This part carries a 12 mm stem at 10 kV through the earthed cover of an oil-filled transformer. Heights are from the cover's top face, on the axis of its 74 mm hole.

- Foot: stands on a gasket 102 mm across, pressed to 3.2 mm. Four claws press down on it at 20 mm, from radius 42.5 outward; their cheeks stand at radius 53.5. The ring over the claws, bore 106.5, has to come on from below.
- Stem: its collar, 32 mm across with flats 22 apart, pulls up through a 2 mm pad against a face at 285 and must not turn. A 44 mm disc centres the stem, its top at -40.
- Top: at 326, under a sealed cap of 46 mm bore.
- Arcing horns stand 97 mm from the axis.

It sees 28 kV for a minute, 75 kV impulse, rain, air at -25 to 40 °C and oil up to 100 °C. We need 1,500 a year.

The brief asks for a weatherproof, oil-tight insulator that also holds the stem. I chose porcelain, turned from an extruded clay blank, glazed and fired. It strays by about 3% in firing, so the fits are loose: the 102 mm foot passes the 106.5 ring even at 105, and the 70 mm tail has 2 mm a side in the cover. The face on the gasket is ground flat, because a warped one would leak.

Three sheds, 151 to 157 across on a body of 74 to 81, stretch the surface path from cap to claws to an estimated 470 mm, still to be tested. Their undersides fall about 3 mm towards the rim, so water drips off. The widest stays 18 mm inside the horns.

The 36 mm bore passes the collar and narrows to 14 at 285, which makes the shoulder. Two cheeks there, 25 apart and 9 deep, stop the collar's flats. A recess 47 across and 5 deep takes the centring disc.

The part in CadQuery (millimetres):

```python
"""HV insulator. Two cheeks at the top of its bore keep the stem's collar from turning."""

import cadquery as cq

FOOT_SEAL_GAP = 3.2
HV_SHOULDER_Z = 285
KEY_PLAY = 3
HV_GASKET, HV_BORE = (102, 68.5, 4), 36  # porcelain strays by 3% as fired; what goes over or into it leaves 4% or more
HV_GUIDE = (44, 12.2, 3)
HV_GUIDE_Z = -43
GUIDE_SEAT_R, GUIDE_SEAT_Z = HV_GUIDE[0] / 2 + 1.5, HV_GUIDE_Z + HV_GUIDE[2]
HV_TAIL_D, HV_TAIL_Z, HV_FLANGE_H, HV_BODY_D, HV_NECK_D, HV_TOP, HV_TOP_BORE = 70, -45, 20, 78, 43, 326, 14  # the tail lies in the oil
HV_SHEDS = [  # each from the root of its underside, round its rim, to where it blends into the body
    (HV_BODY_D / 2, 82, 4), (77, 78, 3), (79, 87, 4), (50, 104, 30), (40.5, 116, 8),
    (40.5, 176, 4), (77, 172, 3), (79, 181, 4), (48, 199, 30), (37, 211, 8),
    (37, 266, 4), (75, 262, 3), (76, 271, 4), (29, 294, 22), (HV_NECK_D / 2, 314, 10),
]
HV_COLLAR_FLATS = (22, 5, 14)
HV_KEY_H = 9


def step(d, z, next_d):
    return [(d / 2, z), (next_d / 2, z)]


HV_INSULATOR = [
    *step(HV_BORE, GUIDE_SEAT_Z, 2 * GUIDE_SEAT_R), (GUIDE_SEAT_R, HV_TAIL_Z), (HV_TAIL_D / 2 - 5, HV_TAIL_Z, 3), (HV_TAIL_D / 2, HV_TAIL_Z + 10, 10), (HV_TAIL_D / 2, FOOT_SEAL_GAP),
    (HV_GASKET[0] / 2, FOOT_SEAL_GAP, 2), (HV_GASKET[0] / 2, HV_FLANGE_H, 2), (HV_BODY_D / 2, HV_FLANGE_H, 2), *HV_SHEDS,
    (HV_NECK_D / 2, HV_TOP, 2), (HV_TOP_BORE / 2, HV_TOP), *step(HV_TOP_BORE, HV_SHOULDER_Z, HV_BORE),
]


def outline(corners):
    points = [corner[:2] for corner in corners]
    sketch = cq.Sketch().polygon([*points, points[0]])
    for u, v, *radius in corners:
        if radius:
            sketch.reset().vertices(cq.selectors.NearestToPointSelector((u, v, 0))).fillet(radius[0])
    return sketch.reset()


insulator = cq.Workplane("XZ").placeSketch(outline(HV_INSULATOR)).revolve(360, (0, 0, 0), (0, 1, 0))

shoulder = cq.Workplane("XY", origin=(0, 0, HV_SHOULDER_Z))
cheeks = (
    shoulder.circle(HV_BORE / 2).extrude(-HV_KEY_H)
    .cut(shoulder.rect(HV_COLLAR_FLATS[0] + KEY_PLAY, 2 * HV_BORE).extrude(-HV_KEY_H))
)

result = insulator.union(cheeks)
```
